- Job: turn a gearmotor's rotation into the circling of a steel pin that drives a robot's leg.
- Datum: the end of the motor shaft, on its axis; outward positive, in mm.
- Shaft: 5.4 diameter with two flats 3.7 apart, reaching inward to −8.5. A 2 mm tapping screw, head 3.5 × 1.4, enters its end.
- A fixed plate's outer face is at −6.35; its hole round the shaft is 9 wide.
- Pin: axis 6 from the shaft's. It is 2 mm, with 2.05 knurl crests, from −5.35 to −0.35, then 3 mm outward.
- The leg's inner face is at +2.85 and slides past this piece.
- Loads: 28 N across the pin at the leg; 0.04 N·m at stall.
- Pupils press it together by hand, under 100 N a push.
- 40,000 a year, for indoor use.

At 40,000 a year a mould pays, and one PP moulding can hold socket, pin seat and sliding face.

**Shaft.** The hub is 8 mm across and turns freely in the 9 mm hole. Its socket is 8 mm deep and 0.05 mm tight over the flats. It bottoms on the shaft's end, and the screw's head lies sunk in the face.

**Pin.** Only the innermost 2 mm grips, at 1.95 mm; a longer grip would be too hard to push. A 2.1 mm guide follows, then a seat for the 3 mm journal, 2.95 mm deep. The seat stops the journal and supports it close to the leg. A 5 mm boss, ribbed to the hub, surrounds the pin behind the disc.

**Face.** The leg slides on lobes raised 1 mm, with chamfered edges, at 0.25 mm from its nominal place.

The disc is 21.4 mm across with a grooved rim, formed by two slides. Windows and back pockets keep the sections thin; the web over the pockets is 2.6 mm with the lobes, 1 mm under the two unused holes in them, and 1.6 mm beyond the lobes' edge.

The part in build123d (millimetres):

```python
"""Crank pulley: z outward from the back of its hub, so the brief's datum, the shaft's end, is at z = 8.

PULLEY_Y, PIN_Y, LEG_Y and LEG_OUT are counted from the middle of the shaft's length.
"""

import math
from build123d import *

PLY = 2.5
KNURL_D = 2.05  # over the rolled crests
PRESS_HOLE = 1.95  # 0.1 tight on the crests
SLIP_HOLE = 2.1  # wire and crests slide through it
GRIP_L = 2  # the pulley grips only this much of the pin's tip, which goes in with 40 to 80 N
PIN_L = 16
JOURNAL_D, JOURNAL_L = 3, 6  # the crank pin's middle carries the leg; one shoulder stops in the pulley, the other stops a collar that keeps the leg on
JOURNAL_PLAY = 0.06  # at the mouth of its seat in the pulley; the draft closes it
PIN_END_L = (PIN_L - JOURNAL_L) / 2
LEAD_IN = 0.3
END_PLAY = 0.3  # left by the shoulders
SCREW_HEAD_D = 3.5
SCREW_CLEAR = 2.3
SHAFT_D, SHAFT_FLATS, SHAFT_L = 5.4, 3.7, 36.8
SHOULDER_W = 51.5
CRANK_R = 6
LEG_GAP = 2  # from the leg's outer face to the next fixed plate, SHOULDER_W / 2 from the shaft's middle; the leg runs on the pulley's lobes
LEG_Y = SHOULDER_W / 2 - LEG_GAP - PLY / 2
LEG_OUT = LEG_Y + PLY / 2 + END_PLAY  # the crank pin's collar keeps the leg inside this
PIN_Y = LEG_OUT + PIN_END_L - PIN_L
SOCKET_L = 8
SOCKET_GRIP = 0.05  # tight across the flats: a push fit of about 50 N
SOCKET_MOUTH = 3  # only this much has draft, and opens to the shaft's size
PULLEY_Y = SHAFT_L / 2 - SOCKET_L
PULLEY_D = 21.4
PULLEY_LIP_D = 20
GROOVE_D = 19.2
PULLEY_FACE_D = 18.4
PULLEY_FACE_R = 1.4
PULLEY_BACK = 5.8
PULLEY_FLANGE = 0.9
PULLEY_FACE = 9.6
PULLEY_WEB = 1.6  # over the two pockets in its back, without the lobes
PULLEY_HUB_D = 8
PIN_BOSS_D, PIN_RIB_W = 5, 3.5
LOBE_D = 13  # the crank pin's seat and the hole opposite notch its edge
LOBE_H = 1
WINDOW_ANGLE = -55
WINDOW_SPAN = 56
WINDOW_R = (3.5, 7.4)
WINDOW_CORNER = 1.6
SPARE_HOLE_R, SPARE_HOLE_ANGLE = 4.4, 55  # unused holes, too wide to grip the pin
SCREW_SEAT = 1  # between the shaft's end and the screw's head
DRAFT = 1
BLEND_R = 0.6


def polar(radius, angle):
    return radius * math.cos(math.radians(angle)), radius * math.sin(math.radians(angle))


def outline(*corners):
    """A polygon of corners (x, y) or (x, y, radius)."""
    with BuildSketch() as shape:
        Polygon(*[corner[:2] for corner in corners], align=None)
        for x, y, radius in (corner for corner in corners if len(corner) == 3):
            fillet(shape.vertices().sort_by_distance((x, y, 0))[0], radius)
    return shape.sketch


def shaft_section(grip=0):
    """The TT gearmotor's shaft: 5.4 round, 3.7 across two flats."""
    with BuildSketch() as shape:
        Circle(SHAFT_D / 2)
        Rectangle(2 * SHAFT_D, SHAFT_FLATS - grip, mode=Mode.INTERSECT)
    return shape.sketch


def sector_pair(inner, outer, angle=WINDOW_ANGLE):
    """The two opposite sectors in which the pulley has its windows."""
    with BuildSketch() as shape:
        with PolarLocations(0, 2, angle):
            Polygon((0, 0), polar(2 * outer, -WINDOW_SPAN / 2), polar(2 * outer, WINDOW_SPAN / 2), align=None)
        Circle(outer, mode=Mode.INTERSECT)
        Circle(inner, mode=Mode.SUBTRACT)
    return shape.sketch


def pulley_windows(angle=WINDOW_ANGLE):
    with BuildSketch() as shape:
        add(sector_pair(*WINDOW_R, angle))
        fillet(shape.vertices().filter_by(lambda corner: math.hypot(corner.X, corner.Y) > sum(WINDOW_R) / 2), WINDOW_CORNER)
    return shape.sketch


def window_cores():
    with BuildPart() as cores:
        with BuildSketch(Plane.XY.offset(PULLEY_FACE)):
            add(pulley_windows())
        extrude(amount=PULLEY_BACK - PULLEY_FACE, taper=DRAFT)
    return cores.part


def pin_seat():
    """The crank pin's place in the pulley: a grip on its tip, a guide, and a seat that bears its journal and stops it."""
    grip, guide, seat = PRESS_HOLE / 2, SLIP_HOLE / 2, (JOURNAL_D + JOURNAL_PLAY) / 2
    depth = PULLEY_Y + PULLEY_FACE + LOBE_H - PIN_Y
    with BuildPart() as core:
        with BuildSketch(Plane.XZ.shift_origin((CRANK_R, 0, PIN_Y - PULLEY_Y))):
            add(outline((0, 0), (grip, 0), (grip, GRIP_L), (KNURL_D / 2, GRIP_L + LEAD_IN), (guide, PIN_END_L - LEAD_IN), (guide + LEAD_IN, PIN_END_L),
                        (JOURNAL_D / 2, PIN_END_L), (seat, depth), (0, depth)))
        revolve(axis=Axis((CRANK_R, 0, 0), (0, 0, 1)))
    return core.part


under_web = PULLEY_FACE - PULLEY_WEB
groove_z = PULLEY_BACK + PULLEY_FLANGE
lip_z = PULLEY_FACE - PULLEY_FLANGE
with BuildPart() as pulley:
    with BuildSketch(Plane.XZ):  # grooved disc
        add(outline((0, PULLEY_BACK), (PULLEY_D / 2, PULLEY_BACK), (PULLEY_D / 2, groove_z), (GROOVE_D / 2, (groove_z + lip_z) / 2, BLEND_R),
                    (PULLEY_LIP_D / 2, lip_z), (PULLEY_FACE_D / 2, PULLEY_FACE, PULLEY_FACE_R), (0, PULLEY_FACE)))
    revolve(axis=Axis.Z)
    with BuildSketch(Plane.XY.offset(PULLEY_FACE)):  # raised lobes, with an edge that the leg slides over
        Circle(LOBE_D / 2)
        add(sector_pair(WINDOW_R[0], LOBE_D), mode=Mode.SUBTRACT)
    extrude(amount=LOBE_H, taper=DRAFT)
    chamfer(pulley.faces().sort_by(Axis.Z)[-1].edges(), LEAD_IN)
    add(window_cores(), mode=Mode.SUBTRACT)
    with BuildSketch(Plane.XY.offset(PULLEY_BACK)):  # pockets between the windows
        add(pulley_windows(-WINDOW_ANGLE))
    extrude(amount=under_web - PULLEY_BACK, mode=Mode.SUBTRACT)
    with BuildSketch(Plane.XY.offset(under_web)):  # hub
        Circle(PULLEY_HUB_D / 2)
    extrude(amount=-under_web, taper=DRAFT)
    with BuildSketch(Plane.XY.offset(PULLEY_BACK)):  # boss for the crank pin, ribbed to the hub
        with Locations((CRANK_R, 0)):
            Circle(PIN_BOSS_D / 2)
            Rectangle(CRANK_R, PIN_RIB_W, align=(Align.MAX, Align.CENTER))
    extrude(amount=PIN_Y - PULLEY_Y - PULLEY_BACK, taper=DRAFT)
    with BuildSketch():  # socket for the TT gearmotor's shaft
        add(shaft_section(SOCKET_GRIP))
    extrude(amount=SOCKET_L, mode=Mode.SUBTRACT)
    with BuildSketch(Plane.XY.offset(SOCKET_MOUTH)):
        add(shaft_section(SOCKET_GRIP))
    extrude(amount=-SOCKET_MOUTH, taper=-DRAFT / 2, mode=Mode.SUBTRACT)
    add(pin_seat(), mode=Mode.SUBTRACT)
    with Locations((0, 0, PULLEY_FACE + LOBE_H)):
        CounterBoreHole(SCREW_CLEAR / 2, SCREW_HEAD_D / 2 + LEAD_IN / 2, PULLEY_FACE + LOBE_H - SOCKET_L - SCREW_SEAT)
        with Locations((-CRANK_R, 0)):
            Hole(SLIP_HOLE / 2)
        with PolarLocations(SPARE_HOLE_R, 2, SPARE_HOLE_ANGLE):
            Hole(SLIP_HOLE / 2, PULLEY_WEB)
    chamfer(pulley.faces().sort_by(Axis.Z)[0].inner_wires().edges(), LEAD_IN)

result = pulley.part
```
